This upright carries a robot arm over a floor plinth and leads the arm's cable and air hose up inside. Measure from its lower end, z = 0, on its axis.

- Ends: a plate below z = 0 and another above z = 1,113. Each is held by eight M12 screws at (±60, ±20) and (±20, ±60), which reach up to 28 mm in.
- Brackets at the foot: M8 screws on the ±x faces, 80 mm from the axis, at y = ±60 and z = 38.
- A cabinet rail: M8 screws on the −y face, also 80 mm out, at x = 20, z = 586 and 614.
- A Ø10 cable and a Ø6 hose enter the −y face at z = 508 through a bush for a 25 mm hole, and leave at the top at x = ±13.
- Load at the top: 1,200 N·m from any side, and 90 kg.
- Dry hall, wiped wet; 120 pieces a year.

A 160 mm square extruded profile answers nearly every line at once. Its slots, 8 mm wide at 40 mm pitch, take M8 nuts wherever a bracket comes, without drilling. Its 128 mm hollow takes the lines, and the screw ports behind the slots lie on the M12 pattern.

Strength is ample. Even if only the 4 mm skin behind the slots counts, I = (136⁴ − 128⁴) / 12 = 6.1 × 10⁶ mm⁴, and 1,200 N·m gives about 13 MPa. The end screws matter more: the worst one pulls 1,200,000 × 63 / 16,000 = 4.7 kN. Threads 32 mm deep take the 28 mm reach with room to spare.

What remains is to saw the profile to 1,113 mm, tap eight of the twelve ports at each end, and bore one 25 mm hole on the centre line of the −y face.

The model, in CadQuery:

```python
"""Column."""

import cadquery as cq

FOOT_Z = 1240  # the arm's mounting face
PITCH = {3: 0.5, 4: 0.7, 5: 0.8, 6: 1, 8: 1.25, 10: 1.5, 12: 1.75}
PLINTH_TOP = 97
SEAT_T = 20
COLUMN, COLUMN_R, SLOT_AT, SLOT_W, SLOT_LIP, SLOT_ROOM, SLOT_DEPTH = 160, 4, (-60, -20, 20, 60), 8, 4.5, 20, 12
COLUMN_VOID, PORT_BOSS, COLUMN_THREAD, COLUMN_HOLE, CABLE_Z = 128, 22, 32, 25, 625  # the arm's plug passes the hole
PORT_AT = SLOT_AT[-1]
COLUMN_PORTS = [(x, y) for x in SLOT_AT for y in SLOT_AT if PORT_AT in (abs(x), abs(y))]
COLUMN_SCREWS = [(x, y) for x, y in COLUMN_PORTS if abs(x) != abs(y)]
COLUMN_SCREW = (12, 35)
ADAPTER_T = 10
COLUMN_Z = PLINTH_TOP + SEAT_T
COLUMN_L = FOOT_Z - ADAPTER_T - COLUMN_Z


def tap_drill(d):
    return round(d - PITCH[d] + 0.01, 1)


def column_profile():
    """Four slots for M8 nuts on each side, and a screw port behind each."""
    face, lip, floor = COLUMN / 2, COLUMN / 2 - SLOT_LIP, COLUMN / 2 - SLOT_DEPTH
    side = [(face + 1, SLOT_W / 2 + 2), (face - 1, SLOT_W / 2), (lip, SLOT_W / 2), (lip, SLOT_ROOM / 2), (lip - 3, SLOT_ROOM / 2), (floor, SLOT_ROOM / 4)]
    profile = cq.Workplane("XY").rect(COLUMN, COLUMN).extrude(COLUMN_L).edges("|Z").fillet(COLUMN_R)
    slot = cq.Workplane("XY").polyline(side + [(x, -y) for x, y in side[::-1]]).close().extrude(COLUMN_L)
    for turn in range(0, 360, 90):
        for y in SLOT_AT:
            profile = profile.cut(slot.translate((0, y, 0)).rotate((0, 0, 0), (0, 0, 1), turn))
    bosses = cq.Workplane("XY").pushPoints(COLUMN_PORTS).circle(PORT_BOSS / 2).extrude(COLUMN_L)
    void = cq.Workplane("XY").rect(COLUMN_VOID, COLUMN_VOID).extrude(COLUMN_L).cut(bosses)
    ports = cq.Workplane("XY").pushPoints(COLUMN_PORTS).circle(tap_drill(COLUMN_SCREW[0]) / 2).extrude(COLUMN_L)
    return profile.cut(void).cut(ports)


COLUMN_INLET, COLUMN_WALL = (0, -COLUMN / 2, CABLE_Z - COLUMN_Z), (COLUMN - COLUMN_VOID) / 2


def make_column():
    column = column_profile()
    for z, depth in ((COLUMN_L, -COLUMN_THREAD), (0, COLUMN_THREAD)):
        threads = cq.Workplane("XY", origin=(0, 0, z)).pushPoints(COLUMN_SCREWS).circle(COLUMN_SCREW[0] / 2).extrude(depth)
        column = column.cut(threads)  # tapped
    inlet = cq.Workplane("XZ", origin=COLUMN_INLET).circle(COLUMN_HOLE / 2).extrude(-2 * COLUMN_WALL)
    return column.cut(inlet)


result = make_column()
```
